At a rover's stern a balance bar rocks on a pin. Two of these pieces, 56 mm apart, hold the pin's ends, and one of them lies against the hull. Datum: the pin's centre, Y across, Z up, in mm.

- Pin: 29.94 in diameter.
- M10 screws into the hull pass at Y ±45, Z −115 and −200.
- On the same centres, spacers between the two pieces end in spigots, 15.97 in diameter and 5 long. These must bring both pin seats into line.
- A battery switch on the hull, 66 wide, has its top edge at Z −218.
- Load: 2.5 kN on the pin, shared by the two.
- Outdoors; eight a year.

The load runs straight down from pin to screws, so a flat plate is enough: 12 mm 6061-T6, laser cut, with no bends or welds.

Alignment matters more than strength. The 30 mm pin seat and the four 16 mm spigot seats are milled in one set-up, so their spacing repeats from plate to plate. The spigot seats are 5.5 mm deep for 5 mm spigots, so the spacers' shoulders touch first and set the gap. They are cut in one face only, and the second plate is the same piece turned round.

Half of 2.5 kN on 30 × 12 mm of seat is 3.5 MPa.

The outline wraps the pin at 30 mm radius, leaving 15 mm of metal, and the screws at 16 mm. That puts the lower edge at Z −216, which is 2 mm above the battery switch.

The model, in build123d:

```python
"""Tower plate. From the pin's centre, X here is the brief's Y (across) and Y its Z (up); Z runs through the thickness, and the spigot seats open at Z = 12."""

from math import asin, atan2, cos, hypot, sin
from build123d import *

PLATE = 12
BAR_Z = 620
PIN_D = 30
BACKING_Z = (355, 420, 505)
TOWER_Y = (-45, 45)
TOWER_SPIGOT = (16, 5)
TOWER_BOLTS = [(y, z - BAR_Z) for y in TOWER_Y for z in BACKING_Z[1:]]
CLEAR = {3: 3.4, 4: 4.5, 5: 5.5, 6: 6.6, 8: 9, 10: 11, 12: 12.5, 16: 16.5}
DOWN = (Align.CENTER, Align.CENTER, Align.MAX)


def neighbours(items):
    return zip(items[-1:] + items[:-1], items, items[1:] + items[:1])


def tangents(circles):
    """The straight runs of a belt that goes anticlockwise round circles (x, y, r); a negative r presses from outside."""
    runs = []
    for _, a, b in neighbours(circles):
        heading = atan2(b[1] - a[1], b[0] - a[0]) + asin((a[2] - b[2]) / hypot(b[0] - a[0], b[1] - a[1]))
        runs.append((*(Vector(c[0] + c[2] * sin(heading), c[1] - c[2] * cos(heading)) for c in (a, b)), heading))
    return runs


def belt(circles, plane=Plane.XY):
    """The sketch that such a belt encloses."""
    edges = []
    for _, (start, end, _), (following, _, _) in neighbours(tangents(circles)):
        edges += [Edge.make_line(start, end), Edge.make_tangent_arc(end, end - start, following)]
    return plane * Face(Wire(edges))


def drill(plane, spots, d, depth):
    """Holes that start on the plane and go against its normal."""
    with Locations(*[plane.location * Pos(*spot) for spot in spots]):
        Cylinder(d / 2, depth, align=DOWN, mode=Mode.SUBTRACT)


def level(z):
    return Plane.XY.offset(z)


low_right, high_right, low_left, high_left = ((*bolt, 16) for bolt in TOWER_BOLTS)
with BuildPart() as part:
    extrude(belt([low_right, low_left, high_left, (0, 0, 30), high_right]), PLATE, dir=(0, 0, 1))
    drill(level(PLATE), [(0, 0)], PIN_D, PLATE)
    drill(level(PLATE), TOWER_BOLTS, CLEAR[10], PLATE)
    drill(level(PLATE), TOWER_BOLTS, TOWER_SPIGOT[0], TOWER_SPIGOT[1] + 0.5)

result = part.part
```
